Front half of a walking toy's crank box. Datum: x across from mid-plane, y up, z forward from the crank shaft (y 5.5).

- Crank: 4.2 mm journals, shared with the rear shell; 4.4 N on a pin 20 mm out.
- Transfer gear: 19 mm, axis y −0.5, z 10.9; 2.4 mm stubs at x ±5 to ±7. It meshes inside the upper box.
- Upper box: back at z 14.7. An 18 mm wheel enters at x 1.2 to 2.4. Barbed tabs at x ±9 to ±10.4, y −7 to −2, spring 0.6 inwards. Notches reach x ±6, y 1.4 to 4.6. Above y 10 an axle housing, x ±6.7, juts back as far as z 2.1. Roof y 27.2, with a 0.5 ridge near z 11.
- Tyres: 13.6 mm, axis y 21.2, z 8.1, outside x ±8.6.
- Rear shell: x ±14.7, y −13.6 to 22.2; neck x ±7 to y 29. Peg seats 2.05 mm at (±8.4, −10.4), (±10.6, 12.6). Clasp eyes 4.4 wide at x 0 below, x 3 above, catching at z 4.6. Fingers at x ±5.9, 2.4 high, reach forward to z 9.7 and keep the transfer gear's stubs in. Notch in the neck at x −5.7 to −2.1, from y 23.4 up.

Opened by hand; 200,000 yearly.

The shell has to hold two gear axes and still let go of the upper box by hand, so I mould it in ABS, with 1.3 mm walls that can take a catch and a 1.1 mm lid.

The crank bore is 4.4 mm, split at z = 0. Two forks, 1.4 mm thick with inner faces at x ±5.2, take the transfer gear's stubs from behind and leave 0.2 mm of float at each shoulder. A stepped window lets that gear out and the upper box's wheel in.

The tab slots have 0.9 mm of room inboard, against the 0.6 mm that the tabs must spring. Two keys at x ±4.6 to ±6.0 stop the boxes sliding sideways. At the top, a hook with its underside at y 27.3 snaps over the ridge.

Above y 16.8 the lid steps back behind z = 0 on both sides of the neck, which leaves the tyres 1.3 mm. Four 2 mm pegs locate the rear shell, and two 0.4 mm lugs hold its clasps.

CAD program (build123d, mm):

```python
"""Lower shell inner, built in the brief's x, y and z.

In the names and comments w is x, v is y, and u counts rearwards from 29.2 ahead of the crank shaft, so that z = 29.2 - u.
CRANK, FIRST, SECOND and TRANSFER are (u, v); BACK, RIDGE_U, HOOK_TIP and the first two figures of TAB are u.
"""

import functools
import math
from build123d import *

WALL = 1.3                  # shells and legs
DRAFT, FINE_DRAFT = 1.0, 0.6
SEAM_WIDTH, SEAM_DEPTH = 0.7, 0.4
SLIP = 0.05                 # play of pegs, tabs and shafts in the seats that only locate or key them
PLAY = 0.2                  # play of the cranks' and legs' pivots, on the diameter
GEAR_PLAY = 0.1             # play of the gears' bearings, on the diameter
FLOAT = 0.2
LEAD_IN = 0.3
PEG_D = 2.0
PEG_LENGTH = 2.8
PEG_POST_D = 3.4
MODULE = 0.4
CRANK_MODULE = 0.5
PINION_TEETH = 10
WHEEL_TEETH = 44
TRANSFER_TEETH, DRIVER_TEETH, CRANK_TEETH = 46, 24, 26
STUB_D = 2.4
STUB_SHOULDER_W = 5.0
STUB_END_W = 7.0


def polar(origin, radius, degrees):
    return origin[0] + radius * math.cos(math.radians(degrees)), origin[1] + radius * math.sin(math.radians(degrees))


def bearing(a, b):
    return math.degrees(math.atan2(b[1] - a[1], b[0] - a[0]))


def apex(a, from_a, b, from_b, side):
    """The point at these distances from a and b: left of the line from a to b for side 1, right of it for -1."""
    base = math.dist(a, b)
    return polar(a, from_a, bearing(a, b) + side * math.degrees(math.acos((from_a**2 + base**2 - from_b**2) / (2 * from_a * base))))


def centres(teeth_a, teeth_b, module=MODULE):
    return module * (teeth_a + teeth_b) / 2


STAGE = centres(PINION_TEETH, WHEEL_TEETH)
CRANK = (29.2, 5.5)
FIRST = (1.0, 3.0)
SECOND = polar(FIRST, STAGE, 26)
TRANSFER = apex(SECOND, centres(PINION_TEETH, TRANSFER_TEETH), CRANK, centres(DRIVER_TEETH, CRANK_TEETH, CRANK_MODULE), -1)
BACK = 14.5
HOUSING_TOP = 27.2
TAB = (13.4, 18.2, -7, -2)
TAB_W = (9.0, 10.4)
TAB_ROOM = 0.9
KEY_V, KEY_W = (1.6, 4.4), (4.6, 6.0)               # two keys on the lower box, which hold it sideways
RIDGE_U = 17.6
RIDGE_TOP = 27.7
LOWER_HALF, BELLY, RUMP, COLUMN_HALF, HOOK_TOP = 14.7, -13.6, 22.2, 7.0, 29.0
INNER_DEPTH, LID = CRANK[0] - BACK, 1.1
LID_STEP_V, LID_STEP_PLAY = 16.8, 0.15              # above this the lid stands back from the tyres
INNER_BLOCKS = (([(-12.6, -12.4, 2.4), (12.6, -12.4, 2.4), (12.6, 9.4, 1.6), (-12.6, 9.4, 1.6)], INNER_DEPTH, 0.8),
                ([(-LOWER_HALF, BELLY, 3.8), (LOWER_HALF, BELLY, 3.8), (LOWER_HALF, 9.7, 0), (-LOWER_HALF, 9.7, 0)], 9.0, 3.0))
RUMP_OUTLINE = [(-LOWER_HALF, BELLY, 3.8), (LOWER_HALF, BELLY, 3.8), (LOWER_HALF, RUMP, 5), (-LOWER_HALF, RUMP, 5)]
CLASPS = ((0, BELLY, -1), (3.0, HOOK_TOP, 1))       # w, the face that each lies on, and the way out of that face
CLASP_EYE = 4.4
CLASP_CATCH = 4.6
CLASP_LAP = 6.4
CLASP_LUG = 0.4
CLASP_BACK = 0.3
STEPPED_WINDOW = [(-4.6, -10.5, 0), (-1.4, -10.5, 0), (-1.4, -7.4, 0), (4.6, -7.4, 0), (4.6, 11.5, 0), (1.2, 11.5, 0), (1.2, 15.4, 0), (-4.6, 15.4, 0)]
HOOK_TIP, HOOK_UNDER, HOOK_SLOT_HALF = 15.6, HOUSING_TOP + 0.1, 4.0
NOTCH_W = (-5.7, -2.1)
NOTCH_V = 23.4
NOTCH_REACH = 4.5
LOWER_PEGS = [((8.4, -10.4), -90), ((-8.4, -10.4), -90), ((10.6, 12.6), 0), ((-10.6, 12.6), 180)]       # place, and the way to the wall
FORK_THICKNESS, FORK_HALF, FORK_MOUTH = 1.4, 3.2, 7.5
FLANK_WINDOW, FLANK_WINDOW_Z = (10.6, 13.4, -6.8, -2.8), 12.2
JOURNAL_D = 4.2


def rect(x0, x1, y0, y1, radius=0):
    return [(x0, y0, radius), (x1, y0, radius), (x1, y1, radius), (x0, y1, radius)]


def bar(a, b, width, radius=0):
    """The corners of a strip from a to b."""
    across = bearing(a, b) + 90
    return [(*polar(end, side * width / 2, across), radius) for end, side in ((a, -1), (b, -1), (b, 1), (a, 1))]


def oblong(centre, size, angle=0, radius=0):
    return bar(polar(centre, -size[0] / 2, angle), polar(centre, size[0] / 2, angle), size[1], radius)


def tied(centre, d, towards):
    """The outline of a boss that runs into the wall beside it."""
    corners = bar(polar(centre, -d / 2, towards), polar(centre, d, towards), d)
    return [(x, y, d / 2 * (k in (0, 3))) for k, (x, y, _) in enumerate(corners)]


def profile(shape, inset=0.0):
    """The face of a circle (x, y, d) or of rounded corners, drawn in by inset."""
    if isinstance(shape, tuple):
        return Face(Wire.make_circle(shape[2] / 2 - inset, Plane((shape[0], shape[1], 0))))
    points, runs = [Vector(x, y) for x, y, _ in shape], []
    for k, (point, (_, _, radius)) in enumerate(zip(points, shape)):
        come, go = (point - points[k - 1]).normalized(), (points[(k + 1) % len(points)] - point).normalized()
        turn = math.atan2(come.cross(go).Z, come.dot(go))
        inward = Vector(-come.Y - go.Y, come.X + go.X).normalized()
        corner = point + inward * (inset / math.cos(turn / 2))
        radius = radius and max(radius - math.copysign(1, turn) * inset, min(radius, 0.5))
        tangent, rise = radius * abs(math.tan(turn / 2)), math.copysign(radius / math.cos(turn / 2) - radius, turn)
        runs.append((corner - come * tangent, corner + inward * rise, corner + go * tangent))
    edges = []
    for before, (start, middle, end) in zip(runs[-1:] + runs, runs):
        if (start - before[2]).length > 1e-6:
            edges.append(Edge.make_line(before[2], start))
        if (end - start).length > 1e-6:
            edges.append(Edge.make_three_point_arc(start, middle, end))
    return Face(Wire(edges))


def pad(shape, base, top, edge=0.0, crown=None, inset=0.0, draft=DRAFT):
    """An outline drawn from base to top with draft, its far face crowned and its far edge rounded."""
    way = 1 if top > base else -1
    face = profile(shape, inset).moved(Location((0, 0, base)))
    with BuildPart() as block:
        extrude(face if way > 0 else -face, abs(top - base) - inset + bool(crown), taper=draft)
        if crown:
            with Locations((crown[0], crown[1], top - crown[2])):
                Sphere(crown[2] - inset, rotation=(90, 0, 0), mode=Mode.INTERSECT)
        if edge - inset > 0.15:
            far = block.faces().filter_by(GeomType.SPHERE)[0] if crown else block.faces().sort_by(Axis.Z)[-1 if way > 0 else 0]
            fillet(far.edges(), edge - inset)
    return block.part


def straight(shape, base, top, lead_in=0.0):
    """A seat, peg or short cut without draft, with a chamfer on its far end."""
    with BuildPart() as block:
        extrude(profile(shape).moved(Location((0, 0, base))), top - base, dir=(0, 0, 1))
        if lead_in:
            chamfer(block.faces().sort_by(Axis.Z)[-1 if top > base else 0].edges(), lead_in)
    return block.part


def skin(blocks, base, inset):
    """The blocks of a shell as one solid; with an inset, what lies that far under its surface."""
    with BuildPart() as solid:
        for shape, *rest in blocks:
            add(pad(shape, base, *rest, inset=inset))
    return solid.part


TRANSFER_Z = CRANK[0] - TRANSFER[0]
FORK_X = STUB_SHOULDER_W + FLOAT


def across(shape, x0, x1):
    """An outline given in (y, z), drawn across a shell from x0 to x1."""
    return straight(shape, x0, x1).moved(Plane.YZ.location)


def on_face(x, width, face, out, under, over):
    """A rectangle on a shell's top or bottom face, from under it to over it."""
    return rect(x - width / 2, x + width / 2, *sorted((face - out * under, face + out * over)))


def crank_seat():
    """The bore in which the discs' journals run, half in each shell."""
    return across((CRANK[1], 0, JOURNAL_D + PLAY), -LOWER_HALF - 1, LOWER_HALF + 1)


def flank_windows():
    x0, x1, y0, y1 = FLANK_WINDOW
    return [pad(rect(*sorted((side * x0, side * x1)), y0, y1), 5, FLANK_WINDOW_Z) for side in (1, -1)]


@functools.cache
def inner_skin(inset):
    return skin(INNER_BLOCKS, 0, inset)


def hook_slot():
    """The hollow under the hook, which the core forms through the lid."""
    return pad(rect(-HOOK_SLOT_HALF, HOOK_SLOT_HALF, HOOK_UNDER - 1.0, RIDGE_TOP + FLOAT), 0, CRANK[0] - RIDGE_U, draft=FINE_DRAFT)


def hook_notch():
    """The front end of the notch in the column's right shoulder."""
    return pad(rect(*NOTCH_W, NOTCH_V, HOOK_TOP + 1), 0, NOTCH_REACH, draft=FINE_DRAFT)


with BuildPart() as shell:
    add(inner_skin(0))
    add(pad(rect(-SEAM_WIDTH / 2 - 0.15, SEAM_WIDTH / 2 + 0.15, BELLY - 1, BELLY + 2), INNER_DEPTH + 1, -1, draft=FINE_DRAFT), mode=Mode.SUBTRACT)
    add(inner_skin(SEAM_DEPTH))
    # lid of the rump and of the column; behind the tyres it steps back into the outer shell
    add(straight(rect(-LOWER_HALF, LOWER_HALF, 9, LID_STEP_V), 0, LID))
    add(straight(rect(-COLUMN_HALF, COLUMN_HALF, LID_STEP_V, HOOK_TOP - 0.5), 0, LID))
    with BuildSketch():
        add(profile(RUMP_OUTLINE, WALL + LID_STEP_PLAY))
        add(profile(rect(-LOWER_HALF, LOWER_HALF, LID_STEP_V - LID, RUMP)), mode=Mode.INTERSECT)
        add(profile(rect(LID - COLUMN_HALF, COLUMN_HALF - LID, 0, RUMP)), mode=Mode.SUBTRACT)
    extrude(amount=LID, dir=(0, 0, -1))
    add(inner_skin(WALL), mode=Mode.SUBTRACT)

    # hook over the axle housing
    add(pad(rect(-COLUMN_HALF, COLUMN_HALF, HOOK_UNDER, HOOK_TOP), 0, CRANK[0] - HOOK_TIP, 0.6, draft=FINE_DRAFT))
    add(pad(rect(-SEAM_WIDTH / 2 - 0.15, SEAM_WIDTH / 2 + 0.15, HOOK_TOP - SEAM_DEPTH, HOOK_TOP + 1), INNER_DEPTH, CLASP_LAP, draft=FINE_DRAFT), mode=Mode.SUBTRACT)
    for cut in (hook_slot(), hook_notch()):
        add(cut, mode=Mode.SUBTRACT)
    for w, face, out in CLASPS:     # lugs for the outer shell's clasps; their backs slope, and draw the shells together
        crest = face + out * CLASP_LUG
        lug = [(face - out * 0.6, 0, 0), (crest + out * SLIP, 0, 0), (crest, CLASP_CATCH - CLASP_BACK, 0), (face, CLASP_CATCH, 0), (face - out * 0.6, CLASP_CATCH, 0)]
        with BuildPart():
            add(pad(on_face(w, CLASP_EYE - 0.4, face, out, 0.6, 2 * CLASP_LUG), 0, CLASP_CATCH, draft=FINE_DRAFT))
            add(across(lug[::out], w - CLASP_EYE, w + CLASP_EYE), mode=Mode.INTERSECT)

    # stepped gear window, slots for the upper box's tabs, and keys for its notches
    add(pad(STEPPED_WINDOW, 0, INNER_DEPTH + 1, draft=FINE_DRAFT), mode=Mode.SUBTRACT)
    for side in (1, -1):
        slot = rect(*sorted((side * (TAB_W[0] - TAB_ROOM), side * TAB_W[1])), TAB[2] - SLIP / 2, TAB[3] + SLIP / 2)
        add(straight(slot, INNER_DEPTH - WALL - 0.1, INNER_DEPTH + 1), mode=Mode.SUBTRACT)
        add(straight(rect(*sorted(side * w for w in KEY_W), *KEY_V), INNER_DEPTH, INNER_DEPTH + WALL, LEAD_IN))

    add(flank_windows(), mode=Mode.SUBTRACT)

    # forks for the transfer gear
    for side in (1, -1):
        fork = oblong((side * (FORK_X + FORK_THICKNESS / 2), TRANSFER[1]), (FORK_THICKNESS, 2 * FORK_HALF))
        add(pad(fork, INNER_DEPTH - WALL + 0.1, FORK_MOUTH, draft=FINE_DRAFT))
    r = (STUB_D + GEAR_PLAY) / 2
    notch = [(TRANSFER[1] - r - 0.1, FORK_MOUTH - 1, 0), (TRANSFER[1] + r + 0.1, FORK_MOUTH - 1, 0), (TRANSFER[1] + r, TRANSFER_Z, 0), (TRANSFER[1] - r, TRANSFER_Z, 0)]
    for shape in (notch, (TRANSFER[1], TRANSFER_Z, 2 * r)):
        add(across(shape, -STUB_END_W - 0.5, STUB_END_W + 0.5), mode=Mode.SUBTRACT)

    for (x, y), towards in LOWER_PEGS:      # they only locate the outer shell
        if y < 0:
            with BuildPart():
                add(pad(tied((x, y), PEG_POST_D, towards), INNER_DEPTH, 0, draft=FINE_DRAFT))
                add(inner_skin(WALL / 2), mode=Mode.INTERSECT)
        add(straight((x, y, PEG_D), 0, -PEG_LENGTH, LEAD_IN))
    add(crank_seat(), mode=Mode.SUBTRACT)

result = shell.part
```
